Beside each hip of an exoskeleton's pelvic frame, a tube that hangs down must be joined rigidly to one that runs back; ten such joints are needed a year. The two tube axes cross at right angles, and that crossing is the datum. Both tubes end in 25 mm spigots, 24.5 mm long. The lower one's shoulder comes 15.5 mm below the datum, the rear one's 44.5 mm behind it. Each spigot is cross-drilled 4.1 mm from side to side, 6 and 18 mm from its end, and the rear tube holds a plug drilled to match. A sideways push at the foot puts 36 N m on the joint about the rear tube's axis. The wearer's arm swings past, so nothing should stick out far.

A welded corner would soften the tubes and could not be taken apart, so this is a block milled from 6061 bar: 32 mm wide, 60 mm long and 30 mm high. It has two 25 mm sockets, each 24 mm deep, so the tubes seat on their ends and their shoulders stay 0.5 mm clear. They stop short of each other and leave 7.5 mm of solid metal between, so neither tube weakens the other's seat. Behind the lead-ins and the outer chamfers, the walls are 3.5 mm at the sides and 2.5 mm above and below the rear socket.

Four 4.1 mm holes run straight through the width for M4 bolts, two to a tube. The bolts carry the twist: 36,000 / 25 / 2 = 720 N at each side of each bolt, about 82 MPa in an M4 thread's section. All four holes are drilled from one side in a jig, which keeps them in line with those in the tubes.

Square outer edges could scratch the passing arm, so all of them are chamfered by 1 mm. Above and below the rear socket's mouth, that still leaves 1 mm of flat face outside the lead-in.

The model, in CadQuery:

```python
"""Elbow. Joins the drop tube (below) to the side tube (behind)."""

import cadquery as cq

LEAD_IN = 0.5
BLOCK_W, BLOCK_L, ELBOW_H = 32, 60, 30
ELBOW_SOCKET, ELBOW_DEPTH, ELBOW_BOLTS = 25, 24, (6, 18)
ELBOW_REAR = BLOCK_L - BLOCK_W / 2


def seat(body, face, d, depth):
    """A bore with its lead-in, down from the face."""
    body = body.faces(face).workplane(origin=(0, 0, 0)).hole(d, depth)
    return body.faces(face).edges("%CIRCLE").chamfer(LEAD_IN)


ELBOW_HOLES = [(0, s - ELBOW_H / 2) for s in ELBOW_BOLTS] + [(ELBOW_REAR - s, 0) for s in ELBOW_BOLTS]

elbow = (
    cq.Workplane("XY", origin=(0, -BLOCK_W / 2, 0))
    .box(BLOCK_W, BLOCK_L, ELBOW_H, centered=(True, False, True))
    .edges()
    .chamfer(1)  # the wearer's arm swings past
)
elbow = seat(elbow, "<Z", ELBOW_SOCKET, ELBOW_DEPTH)
elbow = seat(elbow, ">Y", ELBOW_SOCKET, ELBOW_DEPTH)

bolts = cq.Workplane("YZ").pushPoints(ELBOW_HOLES).circle(4.1 / 2).extrude(BLOCK_W / 2, both=True)

result = elbow.cut(bolts)
```
